Please design the lid of a soft carrying case for a medical set; 30,000 a year. Datum: the middle of the lid's rim.

The lower half has an outline of 228 x 304 mm with 44 mm corners, and the lid must match it. A zip tape is sewn round the outside of the rim and laps 7 mm onto the wall. On one long side a cloth hinge, 186 mm long, laps 6 mm onto the inside. A net pocket is sewn to the inner walls over half the length, 15 to 16 mm from the rim.

The packed contents rise up to 24 mm past the rim into the lid. The closed case's height leaves you 48 mm at most. The whole set is carried by hand, so keep the lid light; it gets squeezed and knocked, and it must take a needle.

The lid has to be light, forgiving and sewable along three lines. Hot-pressed felt does all that: one blank is formed over a block and trimmed at the rim, with no separate cover or seams at the corners. A rigid moulding would need a row of stitching holes.

The wall is 3 mm thick. An outside height of 30 mm leaves 27 mm inside, 3 mm more than the contents need.

The edge round the closed face has a 12 mm outside radius and 9 mm inside, so the felt is drawn round a gentle bend. That leaves 30 − 12 = 18 mm of straight wall. Zip tape, hinge and net, the last at up to 16 mm from the rim, are all sewn on this straight part. The outline repeats the lower half's 228 x 304 mm with 44 mm corners, so the two rims line up all round.

The model, in build123d:

```python
"""Case lid, lying on its closed face: the origin is the middle of that face's outside, and the brief's datum, the middle of the rim, is at z = 30."""

from build123d import *

CASE_W, CASE_L, CASE_R, CASE_WALL, CASE_ROUND = 228, 304, 44, 3, 12
LID_H = 30


def case_plan(inset=0.0):
    with BuildSketch() as outline:
        RectangleRounded(CASE_W - 2 * inset, CASE_L - 2 * inset, CASE_R - inset)
    return outline.sketch


def case_form(high, inset=0.0):
    """The body that a case half encloses, less an inset."""
    with BuildPart() as form:
        with BuildSketch(Plane.XY.offset(inset)):
            add(case_plan(inset))
        extrude(amount=high - inset)
        fillet(form.edges().group_by(Axis.Z)[0], CASE_ROUND - inset)
    return form.part


high = LID_H

with BuildPart() as half:
    add(case_form(high))
    add(case_form(high + 1, CASE_WALL), mode=Mode.SUBTRACT)

result = half.part
```
